A press is driven from below: a crank pushes a plate down, and the plate pulls four posts that close the tool. Design that plate. Positions are x/y in mm from its middle.
- 40 kN acts downward at the middle through a clevis with an 84 x 80 foot. The foot stands on top and has M10 threads at ±29/±29.
- The posts stand at ±130/±120 and take 10 kN each. Their 35 mm shoulders rest on top, with 25 mm seats below. The M24 thread runs from 37 to 67 below the shoulder, and its nut is 21.5 high.
- The plate moves 25 up and down, 75 times a minute, 6,000 hours a year.
- A fixed motor, 130 square, hangs beside it from x 115 outward, y -65 to 65.
- Fitters must be able to lift it with eye bolts.
- Each machine has two presses; 40 machines a year.

The plate works as a short beam between the clevis and the posts, so it is C45, 324 x 304 x 40 mm, sawn, ground, milled and nickel-plated.

Its thickness also suits the posts. The thread starts at 37 mm, so the nut can clamp a 40 mm plate, and 27 mm of thread remain for the 21.5 mm nut.

The motor needs room, so the side is cut back to x 110 between y -72 and 72. That leaves 5 mm to its face and 7 at each flank. The opposite side has the same cut, so the plate fits either way round.

The cuts make the weakest section the one through the clevis screws. It is 220 - 2 x 18 = 184 mm wide, and 20 kN x 91 mm over 184 x 40²/6 gives 37 MPa, low for C45 even with millions of strokes.

The clevis screws are sunk 16 mm from below. At about 25 kg the plate needs its two M10 threads for eye bolts.

CAD program (build123d, mm):

```python
"""Bottom plate."""

from build123d import *

def grid(across, along, x=0, y=0):
    """The four corners of a rectangle about (x, y)."""
    return [(x + i * across / 2, y + j * along / 2) for i in (-1, 1) for j in (-1, 1)]


def pair(across, along, x=0, y=0):
    """Two points opposite each other about (x, y)."""
    return [(x - across / 2, y - along / 2), (x + across / 2, y + along / 2)]


PITCH = {3: 0.5, 4: 0.7, 5: 0.8, 6: 1, 8: 1.25, 10: 1.5, 12: 1.75, 16: 2, 24: 3}  # ISO 261 coarse
CLEARANCE = {3: 3.4, 4: 4.5, 5: 5.5, 6: 6.6, 8: 9, 10: 11, 12: 13.5, 16: 17.5}
COUNTERBORE = {3: 6, 4: 7.5, 5: 9.5, 6: 11, 8: 14, 10: 18, 12: 20, 16: 26}
LEAD_IN = 1
EYE_THREAD = 10
CENTRE = [(0, 0)]
OPENING_R = 12
PRESS_POSTS = grid(260, 240)
POST_SEAT_D = 25
PLATEN_EYES = pair(280, 0)
PLATEN_HOLD_DOWN = grid(280, 130)
PLATEN = (324, 304)
PLATEN_T = 40
CLEVIS_SCREWS = grid(58, 58)
MOTOR_BAY, BOTTOM_EYES, BOTTOM_HOLD_DOWN = (104, 144), pair(0, 260), grid(130, 260)  # the bottom plate is cut back between its posts, where the motor hangs
ADD, CUT = Mode.ADD, Mode.SUBTRACT
HANGING = (Align.CENTER, Align.CENTER, Align.MAX)
CALLOUTS = []  # each hole as a drawing calls it out: place, diameter, depth, kind, pitch, lead-in


def top(z, points=CENTRE):
    """Places on a face that looks up. Here and in bottom(), each place's z points out of the face."""
    return [Pos(x, y, z) for x, y in points]


def bottom(z, points=CENTRE):
    return [Pos(x, y, z) * Rot(180, 0, 0) for x, y in points]


def slab(size, z0, z1, r=0, at=CENTRE, mode=ADD, turn=0):
    """Rectangles with corners of radius r, extruded from z0 to z1."""
    with BuildSketch(Plane.XY.offset(z0)) as sketch:
        with Locations(*at):
            if r:
                RectangleRounded(size[0], size[1], r, rotation=turn)
            else:
                Rectangle(size[0], size[1], rotation=turn)
    extrude(sketch.sketch, amount=z1 - z0, mode=mode)


def bore(places, d, depth, kind="plain", pitch=0, lead=0):
    CALLOUTS.extend((place, d, depth, kind, pitch, lead) for place in places)
    with Locations(*places):
        Cylinder(d / 2, depth, align=HANGING, mode=CUT)
        if lead:
            Cone(d / 2, d / 2 + lead, lead, align=HANGING, mode=CUT)


def ream(places, d, depth, lead=0):
    """Holes to H7."""
    bore(places, d, depth, "fit", lead=lead)


def clear(places, m, depth):
    bore(places, CLEARANCE[m], depth)


def sink(places, m, depth, head):
    """Clearance holes, counterbored to the depth of head."""
    clear(places, m, depth)
    bore(places, COUNTERBORE[m], head)


def tap_through(places, m, depth, pitch=None):
    bore(places, m, depth, "thread", pitch or PITCH[m])


def tap(places, m, depth, pitch=None):
    """Blind threads, drilled three pitches deeper."""
    pitch = pitch or PITCH[m]
    bore(places, m - pitch, depth + 3 * pitch, "core")
    tap_through(places, m, depth, pitch)


def platen(t, hole, from_above=True, eyes=PLATEN_EYES, hold_down=PLATEN_HOLD_DOWN):
    slab(PLATEN, 0, t, 20)
    ream(top(t, PRESS_POSTS) if from_above else bottom(0, PRESS_POSTS), hole, t, LEAD_IN)
    tap(top(t, eyes), EYE_THREAD, 20)
    clear(top(t, hold_down), 6, t)


with BuildPart() as plate:
    platen(PLATEN_T, POST_SEAT_D, eyes=BOTTOM_EYES, hold_down=BOTTOM_HOLD_DOWN)
    slab(MOTOR_BAY, 0, PLATEN_T, OPENING_R, pair(PLATEN[0], 0), CUT)
    sink(bottom(0, CLEVIS_SCREWS), 10, PLATEN_T, 16)

result = plate.part
```
